Please design the piece that a motor brake catches. It spins with a 22 mm shaft at up to 3,030 rpm, held only by friction: two lining washers, 22.2 x 30 mm, press on its faces with 62 N at a friction of 0.4. When power fails, a catch drops into its path and stops it dead, while the shaft slips on between the linings.

The catch has a round head 9 mm across, centred 28 mm from the shaft's axis. Measured from your piece's underside, the head's lower edge is 2.0 mm up when lifted and 1.0 mm down when dropped. It needs wide gaps to fall into, yet the shaft mustn't turn more than 120 degrees before it is caught. Only the piece's own energy goes into the blow, so keep that small. It runs dry. 5,000 a year, two in each arm.

Three arms are the fewest that catch within 120 degrees, and they leave the widest gaps. The hub is 30 mm across to match the linings, with a 22.2 mm bore that runs free on the shaft. The arms reach a radius of 25, so they overlap the catch's head, which begins at 23.5, by 1.5 mm.

Everything else keeps it light and springy. It is 1.4 mm thick, 0.6 mm clear of the lifted catch, and the arms taper from 4.2 to 2.4 mm. Inertia is about 1.0 kg mm², so at 317 rad/s it holds 0.5 x 0.000001 x 317² = 0.05 J. I estimate a blow of 0.5 kN and about 1,000 MPa in an arm, still to be tested.

That calls for C45 hardened to 48 HRC, good for about 1,400 MPa, and 3 mm fillets at the roots. A flat profile at this volume is blanked from 1.5 mm sheet, hardened, then ground flat for the linings.

The model, in build123d:

```python
"""Large brake star."""

import math
from types import SimpleNamespace
from build123d import *

SHOULDER_OFFSET = 120
CLAMP_RING_W = 8
SCREW_RING_W = 7
SPIGOT_L = 4
WEAR_T = 0.8
RUNNING_GAP = 0.2
SHAFT_END_GAP = 0.8
NOSE_SEAL_WALL = 3
PIN_ANGLE = 240
GUIDE_BORE = 5
STAR_T = 1.4
STAR_ARMS = 3
STAR_ROOT_W = 4.2
STAR_TIP_W = 2.4
STAR_ROOT_R = 3
STAR_TIP_R = 1
CLUTCH_PLATE_T = 0.5
LINING_T = 0.5
WAVE_H = 1
CIRCLIP = {22: (1.2, 21, 2.8, 4.2), 18: (1.2, 17, 2.4, 3.9), 13: (1, 12.4, 2, 3.4)}  # DIN 471: thickness, groove, back, lug
BOARD_T = 1.6
BOARD_RISE = 13.5
ENCODER_GAP = 1.3
SPACER_L = 10
TIE_PLATE_T = 1


def joint_size(**sizes):
    """Sizes of the whole joint that the brake sits in. The star takes only clutch_d, lining_d and star_r from them, and is drawn from its own underside at z = 0."""
    s = SimpleNamespace(**sizes)
    s.ring_w = CLAMP_RING_W if s.clamped else SCREW_RING_W
    s.mouth = s.ring_w / 2 + RUNNING_GAP + WEAR_T
    s.flange_low, s.flange_top, s.head_seat = (2, 7, 2) if s.clamped else (-SPIGOT_L, 4, -1)
    s.nose_seal_d, s.seal_floor = s.clutch_d + 2 * NOSE_SEAL_WALL, s.flange_top - s.seal_w
    s.cam_low = s.flange_top + SHAFT_END_GAP
    s.spline_top = s.flange_top + s.spline_h
    s.race_low = s.spline_top + 0.5
    s.brim_low = s.race_low + s.race_h
    s.cover_low = s.brim_low + s.brim_t
    s.seat = s.cover_low + s.screw
    s.floor = s.seat + 12
    s.front_bearing = s.cover_low - 1
    s.seal_low = s.front_bearing - 1 - s.seal_w
    s.stack_top = s.deck - 1.5 - s.winding_h
    s.stack_low = s.stack_top - s.stack_h
    s.hub_top = s.deck + s.bearing_w + 2.5
    s.star_low = s.hub_top + CLUTCH_PLATE_T + LINING_T
    s.wave_low = s.star_low + STAR_T + LINING_T + CLUTCH_PLATE_T
    s.clutch_top = s.wave_low + WAVE_H + CLUTCH_PLATE_T
    s.clip_top = s.clutch_top + CIRCLIP[s.clutch_d][0]
    s.board_low = s.hub_top + BOARD_RISE
    s.board_top = s.board_low + BOARD_T
    s.plate_low = s.board_top + SPACER_L
    s.shaft_top, s.tube_top = s.board_low - ENCODER_GAP, s.plate_low - 1.8
    s.lid_seat = s.plate_low + TIE_PLATE_T + s.standoff
    s.post_r, s.board_r, s.pin_r, s.plug_r = s.r - 8, s.r - 4.1, s.star_r + GUIDE_BORE / 2 + 0.5, s.r - 12.3
    s.gear_thread = 2 * s.screw + 2
    return s


MIDDLE_DISC = SimpleNamespace(pole=1.5, d=34.5, reader="iC-MU150", reader_r=13.48)
LARGE_DISC = SimpleNamespace(pole=2, d=44.5, reader="iC-MU200", reader_r=18.37)
LARGE = joint_size(name="Large", clamped=True, r=43, out=63, port=SHOULDER_OFFSET - 63, port_r=43, rim=93, slant=19, lid_h=29, lid_edge=9, standoff=18,
                   gear=17, gear_d=80, gear_circle=74, gear_screws=12, gear_screw_l=25, screw=3, spline_d=60, spline_h=6.5, out_circle=54, out_screws=12, race_d=63.2, race_h=13, race_depth=2.2, brim_t=2,
                   stator_d=60, stator_bore=43, stack_h=13, winding_h=4.5, slots=18, rotor_bore=33, deck=61, lead_slant=45, preload_t=0.6, wave_t=0.3, wave_squeeze=1.5, tube_press=0.05, disc_r=16,
                   shaft_d=25, shaft_bore=18, bearing_d=37, bearing_w=7, seal_d=32, seal_w=4, clutch_d=22, lining_d=30, star_r=25, tube_d=16, tube_bore=13, tube_flat=0.5,
                   cam_ring_w=1.9, motor_disc=LARGE_DISC, output_disc=MIDDLE_DISC, bundle_d=2.8)


def corners_at(sketch, centre, *radii):
    """The corners that lie on circles about centre."""
    return [corner for corner in sketch.vertices() if abs(corner.Y) > 0.1 and any(abs(math.dist((corner.X, corner.Y), centre) - r) < 0.01 for r in radii)]


s = LARGE

hub = s.lining_d / 2
with BuildPart() as part:
    with BuildSketch() as sketch:
        Circle(hub)
        with PolarLocations(0, STAR_ARMS, PIN_ANGLE + 180 / STAR_ARMS):
            Polygon((hub - 1, -STAR_ROOT_W / 2), (s.star_r, -STAR_TIP_W / 2), (s.star_r, STAR_TIP_W / 2), (hub - 1, STAR_ROOT_W / 2), align=None)
        fillet(corners_at(sketch, (0, 0), math.hypot(s.star_r, STAR_TIP_W / 2)), STAR_TIP_R)
        fillet(corners_at(sketch, (0, 0), hub), STAR_ROOT_R)
        Circle(s.clutch_d / 2 + 0.1, mode=Mode.SUBTRACT)
    extrude(amount=STAR_T)

result = part.part
```
